This wall carries the stacker's lifting arm and has a door for its plate carrier; 400 a year. Datum: middle of its lower edge, on the magazine side. x points in to the magazines, away from the arm, y across, z up, mm.

It stands on the deck. Side rails meet its inner face: M3 at y ±77, z 8 and 26. Magazines slide past 6 mm away.

Through the door go the carrier, 134.4 wide, z 14 to 19, and a plate, 127.76 wide, up to z 30.9. The carrier's guide and belt run through below it, on the deck.

On the outer face: arm rail, y 0, z 38 to 168, M3 at z 53, 103, 153; motor mount, M3 at y -8 and 26, z 172; 3 mm stop pin at y -10, z 39.5; cable saddle, M3 at y 63, z 82. The arm weighs 15 N, taken at x -140.

The cover leaves y ±82.4 and z 211.9; M3 at y ±73, z 115 and 204. An M5 x 0.5 sensor sits at y -26, z 53.

The arm's rail needs a flat, stiff back, and everything else is holes. I laser-cut the wall from 6 mm 6061 plate, drill, tap and ream it in a jig, and anodise it.

The door is 140 mm wide and 32.5 mm high. That gives the carrier 2.8 mm a side and the plate 1.6 mm above. Its upper corners slope inwards, since the plate is narrower than the carrier.

The door leaves two legs, and they carry the arm's moment: 15 N x 137 mm = 2,055 Nmm. At the upper rail screws each leg has 10.8 mm of width beside the hole. The stress is 2,055 / (2 x 10.8 x 6² / 6) = 16 N/mm², which is low for 6061.

Screws for the cover and the motor mount come from the magazine side. They are countersunk, so a magazine that tilts as it is lifted out can't catch on a head. The outline, 164 x 211.5 mm, stays 0.4 mm inside the cover.

CAD program (build123d, mm):

```python
"""Front wall."""

from build123d import *

MGN12 = (12, 8, 25, 3, 3.5, 27, 35, 13, 20, 15, 3.5)
PRESS = 0.02  # a dowel's hole is reamed this much under
WALL_T = 6
SIDE_Y = 77
WALL_SCREWS = (8, 26)
TOWER_H = 215
COVER_Y = 85.5
COVER_T = 3
DOOR_Y = 70
DOOR_H = 32.5
FRONT_BOSSES = [(y, z) for y in (-73, 73) for z in (115, 204)]
STACK_EYE_Y = 26
STACK_EYE_Z = 53
ARM_Z = 125
ARM_T = 12
ARM_UP = 2
ARM_DOWN = 90
CARRIAGE_H = 23
ARM_RAIL_L = 130
MOUNT_T = 8
MOUNT_SCREWS = (-8, 26)
ARM_BLOCK_Z = ARM_Z + ARM_T + CARRIAGE_H / 2
MOUNT_Z = ARM_BLOCK_Z + MGN12[6] / 2 + ARM_UP
ARM_STOP = (-10, ARM_BLOCK_Z - MGN12[6] / 2 - ARM_DOWN - 1.5)
LOOP_Y, LOOP_Z, SADDLE_EAR = 63, 90, 8  # the fixed end of the arm's wire loop
CUT = Mode.SUBTRACT
X = Vector(1, 0, 0)
SIDES = (-1, 1)


def outline(*corners, mode=Mode.ADD):
    """A polygon in the open sketch; a corner's third number is its radius."""
    anticlockwise = sum(a[0] * b[1] - a[1] * b[0] for a, b in zip(corners, corners[1:] + corners[:1])) > 0
    face = Face(Wire.make_polygon([c[:2] for c in corners[::1 if anticlockwise else -1]]))
    for x, y, r in (c for c in corners if c[2:] and c[2]):
        face = face.fillet_2d(r, [face.vertices().sort_by_distance((x, y, 0))[0]])
    add(face, mode=mode)


def mirrored(*half, flip=(1, -1)):
    """Corners, followed by their mirror images."""
    return [*half, *[(c[0] * flip[0], c[1] * flip[1], *c[2:]) for c in half[::-1]]]


def spots(points, way):
    """Places whose -z points along the way that a drill or screw goes in."""
    return [Location(Plane(p, z_dir=-way)) for p in points]


def disc(d, z0, z1, mode=Mode.ADD):
    with Locations((0, 0, (z0 + z1) / 2)):
        Cylinder(d / 2, abs(z1 - z0), mode=mode)


def holes(points, way, d, depth, counterbore=None, sink=0):
    with Locations(*spots(points, way)):
        disc(d, -depth, 0, CUT)
        if counterbore:
            disc(counterbore[0], -counterbore[1], 0, CUT)
        if sink:
            Cone(d / 2, sink / 2, (sink - d) / 2, align=(Align.CENTER, Align.CENTER, Align.MAX), mode=CUT)


def rail_holes(guide, length, middle=0):
    count = (length - 10) // guide[2] + 1
    return [middle + (k - (count - 1) / 2) * guide[2] for k in range(count)]


ARM_RAIL_SCREWS = rail_holes(MGN12, ARM_RAIL_L, MOUNT_Z - ARM_RAIL_L / 2)[::2]


def tower_wall(side, bosses):
    """What this wall shares with the stacker's rear wall: the carrier's door, the magazine sensor's thread and the screw holes for side rails and cover."""
    y, top = COVER_Y - COVER_T - 0.5, TOWER_H - COVER_T - 0.5
    with BuildPart() as wall:
        with BuildSketch(Plane.YZ):
            outline(*mirrored((y, top, 2), (y, 0), (DOOR_Y, 0), (DOOR_Y, 23, 4.5), (63, DOOR_H, 4.5), flip=(-1, 1)))
        extrude(amount=side * WALL_T)
        holes([(0, side * STACK_EYE_Y, STACK_EYE_Z)], X * side, 5, WALL_T)
        holes([(0, s * SIDE_Y, z) for s in SIDES for z in WALL_SCREWS], X * side, 3.4, WALL_T)
        holes([(0, y, z) for y, z in bosses], X * side, 3.4, WALL_T, sink=6.7)
    return wall.part


with BuildPart() as wall:
    add(tower_wall(-1, FRONT_BOSSES))
    holes([(0, 0, z) for z in ARM_RAIL_SCREWS] + [(0, LOOP_Y, LOOP_Z - SADDLE_EAR)], -X, 3, WALL_T)
    holes([(0, y, MOUNT_Z + MOUNT_T / 2) for y in MOUNT_SCREWS], -X, 3.4, WALL_T, sink=6.7)
    holes([(0, *ARM_STOP)], -X, 3 - PRESS, WALL_T)

result = wall.part
```
